Powder samples charge the loose steel floor plate of our balance. We need a part that connects the plate to an earth wire whenever the plate is in place, and lets go when the user lifts it out.

The plate weighs 0.26 kg and lies flat on a plastic housing; the contact must not lift it. Under it the housing has a pocket 28 mm long, 9 mm wide and 2.5 mm deep. A 3.2 mm hole goes through the pocket's floor on its centre line, 6.5 mm from one end. The earth wire's ring terminal sits below that hole on an M3 screw, whose head is 5.7 mm across and 1.65 mm high.

Spills of water or ethanol may reach the pocket. One per balance, 2,500 a year.

A leaf spring does this with one piece and no soldering. Phosphor bronze conducts, springs and stands up to damp. The strip is laser cut, 8 x 26.5 mm and 0.3 mm thick, and bent twice.

Its flat end lies under the M3 head. Strip and head together are 1.95 mm high, so they stay 0.55 mm below the plate. From the first bend, 6 mm in front of the hole, a 14 mm arm rises until its upper face is level with the pocket's mouth, where it meets the plate. This is its shape under load.

The arm's stiffness is 3 x 110,000 x 0.018 / 14³ = 2.2 N/mm. The free bend is therefore set a few tenths higher: 0.3 mm gives 0.65 N, against a plate that weighs 2.6 N. Rounded corners alone don't keep the strip from catching a cloth: with the plate out, the arm's tip stands 0.3 mm above the housing, and a cloth wiped towards the screw would hook a straight edge there and bend the arm up. The strip's last 1.5 mm therefore turn down from the tip, to 45° below level. Their edge lies 1.1 mm lower, inside the pocket, and still clears the pocket's end by 0.4 mm.

CAD program (FreeCAD, mm):

```python
"""Earth contact. Presses under the floor plate, and drains its charge. The origin is the hole's centre, on the pocket's floor"""

import FreeCAD as App
import Part
from FreeCAD import Vector

FLOOR_Z = 95
EARTH_Z = 92.5
EARTH_T = 0.3
EARTH_W = 8
EARTH_Y = (5, -6, -20)
EARTH_LIP, EARTH_LIP_SLOPE = 1.5, 45  # the end turns down into the pocket, so that a cloth can't hook it

EARTH_RISE = FLOOR_Z - EARTH_Z - EARTH_T


def earth_blank():
    blank = Part.makeBox(EARTH_W, EARTH_Y[0] - EARTH_Y[2] + EARTH_LIP, 10, Vector(-EARTH_W / 2, EARTH_Y[2] - EARTH_LIP, -5))
    corners = [e for e in blank.Edges if e.BoundBox.ZLength > 5]
    blank = blank.makeFillet(1, corners)
    return blank.cut(Part.makeCylinder(1.6, 10, Vector(0, 0, -5)))


blank = earth_blank()
bend = EARTH_Y[1]
tip = (EARTH_Y[2], EARTH_RISE)
t = EARTH_T

side = [(bend + 2 * (bend - tip[0]), 0), (bend, 0), tip]
outline = side + [(y, z + t) for y, z in reversed(side)]
points = [Vector(-20, y, z) for y, z in outline]
profile = Part.Face(Part.makePolygon(points + points[:1]))
arm = blank.common(profile.extrude(Vector(40, 0, 0)))

# the blank's end beyond the tip, turned down about the edge that meets the plate
lip = blank.common(Part.makeBox(40, 10, t, Vector(-20, tip[0] - 10, tip[1])))
lip.rotate(Vector(0, tip[0], tip[1] + t), Vector(1, 0, 0), EARTH_LIP_SLOPE)
spring = arm.fuse(lip)

result = spring.removeSplitter()
Part.show(result)
```
